- Raises a satellite antenna above a rover's deck and shelters its lead. Four are needed a year.
- Datum: the antenna's axis, at the deck.
- Antenna: 62 mm across, 135 g, on an M10 stud 14 mm long. A metal disc, 84 mm across and 2 mm thick, lies under it, and a 5 mm nut holds it from below.
- A 3 mm lead leaves the stud downward and runs straight on through a 15 mm opening in the deck, on the axis.
- The deck has four 3.4 mm holes, at ±15 mm lengthwise and ±55 mm across. Screws must be driven from above, with the antenna already in place.
- At one of the two places an air grille begins 51 mm behind the axis. There a 1.5 mm cover sheet, with holes for the screws and the lead, lies between box and deck and raises the box by as much.
- Sun, rain and shocks of 5 g.

Four boxes a year do not pay for a mould, so I print them in PA12 powder. That allows a thin shell and screw pillars in one piece, without supports.

The box is 98 mm long, which covers the 84 mm disc and stays 2 mm short of the grille. Across it measures 140 mm, because the screws stand 55 mm out. They lie 57 mm from the axis, well beyond the disc's 42, so a key reaches them with the antenna fitted.

Each screw passes a pillar that is joined to the side wall. Its head sits in a 6.5 mm deep recess and presses on solid plastic down to the deck.

The roof is 3 mm thick, like the walls. With the disc it leaves 9 mm of stud, enough for the nut. The box is 31 mm high and open below, so 19 mm remains under the stud, and the lead runs straight down to the opening. At 5 g the antenna pulls with 7 N, which needs no ribs.

CAD program (build123d, mm):

```python
"""Antenna box."""

import math
from collections import defaultdict, namedtuple
from build123d import *

GNSS_BOX = (98, 140, 31)
GNSS_WALL = 3
GNSS_SCREWS, GNSS_SEAT = [(x, y) for x in (-15, 15) for y in (-55, 55)], 24.5
PITCH = {3: 0.5, 4: 0.7, 5: 0.8, 6: 1, 8: 1.25, 10: 1.5, 12: 1.5}
CLEAR = {3: 3.4, 4: 4.5, 5: 5.5, 6: 6.6, 8: 9}
CAP_HEAD = {3: 5.5, 4: 7, 5: 8.5}
DOWN = (0, 0, -1)
STANDING = (Align.CENTER, Align.CENTER, Align.MIN)
Bore = namedtuple("Bore", "at along d depth tap through sink ream", defaults=(0, False, 0, False))


def thread_size(hole):
    return next(m for m in PITCH if abs(m - PITCH[m] - hole.d) < 0.01)


def drill(holes):
    """Cuts the holes from the part being built: drilled, tapped and countersunk."""
    kinds = defaultdict(list)
    for hole in holes:
        kinds[hole._replace(at=None, along=None)].append(Plane(hole.at, z_dir=hole.along).location)
    for hole, mouths in kinds.items():
        with Locations(*mouths):
            if hole.tap < hole.depth:
                Cylinder(hole.d / 2, hole.depth, align=STANDING, mode=Mode.SUBTRACT)
            if hole.tap:
                Cylinder(thread_size(hole) / 2, hole.tap, align=STANDING, mode=Mode.SUBTRACT)
            if hole.sink:
                Cone(hole.sink / 2, hole.d / 2, (hole.sink - hole.d) / 2, align=STANDING, mode=Mode.SUBTRACT)


length, width, height = GNSS_BOX
with BuildPart() as box:
    with BuildSketch():
        RectangleRounded(length, width, 3)
    extrude(amount=height)
    chamfer(box.edges().group_by(Axis.Z)[-1], 1)
    with BuildSketch():
        RectangleRounded(length - 2 * GNSS_WALL, width - 2 * GNSS_WALL, 2)
        with Locations(*[(x, math.copysign(width / 2, y)) for x, y in GNSS_SCREWS]):  # screw pillars
            RectangleRounded(12, width - 2 * GNSS_SCREWS[-1][1] + 12, 5, mode=Mode.SUBTRACT)
    extrude(amount=height - GNSS_WALL, mode=Mode.SUBTRACT)
    drill([Bore((*p, height), DOWN, d, depth) for p in GNSS_SCREWS for d, depth in ((CLEAR[3], height), (CAP_HEAD[3] + 1, height - GNSS_SEAT))] + [Bore((0, 0, height), DOWN, 10.5, GNSS_WALL)])

result = box.part
```
